Wanted: the front side plate of a robot's right forearm. Datum: the elbow axis, z up, x across. Three M3 studs from the elbow link come through at (±12, -47) and (0, -59). An inner web is held by an M3 screw at (16, -82), and an M3 screw with its nut sits at (-16, -82). At the wrist a 3 mm cheek, 36 mm wide, lies flat against the inside from z = -98 down to z = -123, with an M3 screw at (0, -109). An M2 nut in that cheek, centred at (0, -116), has a corner that stands 0.8 mm out toward this plate. The upper arm turns above, so stay below z = -32. If the hand is caught, the elbow pushes with 5 N at the fingertips, 214 mm from its axis; a second side plate shares this. Leave one open 3 mm hole for users' fittings. 25 a year, indoors.

At the web's screws the caught hand gives 5 N x 132 mm = 0.66 N m, half of it in this plate. Across 42 x 3 mm, less two screw holes, that is about 0.5 MPa. Strength settles nothing here, so I use 3 mm acrylic from the laser and let the fittings set the outline.

The plate is barrel-shaped. It is 34 mm wide at the top corners and 42 mm at z = -82, where the web's screws sit furthest out and keep 3.4 mm of edge. It narrows to the cheek's 36 mm at the wrist. The top is a shallow arch that peaks at z = -37.5, clear of the upper arm.

The nut's corner would hold the plate off the cheek. A 4.5 mm hole at z = -116 lets it in, so the two faces meet. All M3 holes are 3.2 mm, and the users' 3 mm hole is at z = -94. At z = -97 it would reach down to z = -98.5, so the cheek would cover its lowest 0.5 mm and an M3 screw wouldn't pass. At z = -94 an M3 nut, 6.4 mm across its corners, also clears the cheek, by 0.8 mm.

The model, in build123d:

```python
"""Forearm sight plate. The right forearm's front plate, with a hole for the corner of the nut in its cheek.

It is drawn flat, from the elbow axis: the brief's z runs along y here, and the thickness along z."""

from build123d import *

T = 3                                   # every plate
M3_HOLE = 3.2
SPARE_HOLE = 3                          # open holes for further fittings
LINK_L = 47
LINK_SPREAD = 12
LINK_POSTS = [(-LINK_SPREAD, -LINK_L), (LINK_SPREAD, -LINK_L), (0, -LINK_L - LINK_SPREAD)]
FORE_CROWN, FORE_TOP, FORE_BELLY, FORE_END = -37.5, (17, -41), (21, -82), (18, -123)
WEB_SCREW = (16, -82)
FORE_SPARE_Z, CHEEK_SCREW_Z, SIGHT_HOLE_Z, SIGHT_HOLE = -94, -109, -116, 4.5   # a nut on the spare hole clears the cheek's top at -98


def both(x, y):
    return [(-x, y), (x, y)]


def forearm_outline():
    with BuildSketch() as outline:
        with BuildLine():
            top, belly, end = (both(*p) for p in (FORE_TOP, FORE_BELLY, FORE_END))
            ThreePointArc(top[0], (0, FORE_CROWN), top[1])
            for k in (0, 1):
                ThreePointArc(top[k], belly[k], end[k])
            Line(*end)
        make_face()
        with Locations(*LINK_POSTS, *both(*WEB_SCREW), (0, CHEEK_SCREW_Z)):
            Circle(M3_HOLE / 2, mode=Mode.SUBTRACT)
        with Locations((0, FORE_SPARE_Z)):
            Circle(SPARE_HOLE / 2, mode=Mode.SUBTRACT)
    return outline.sketch


with BuildPart() as plate:
    with BuildSketch():
        add(forearm_outline())
        with Locations((0, SIGHT_HOLE_Z)):
            Circle(SIGHT_HOLE / 2, mode=Mode.SUBTRACT)
    extrude(amount=T)

result = plate.part
```
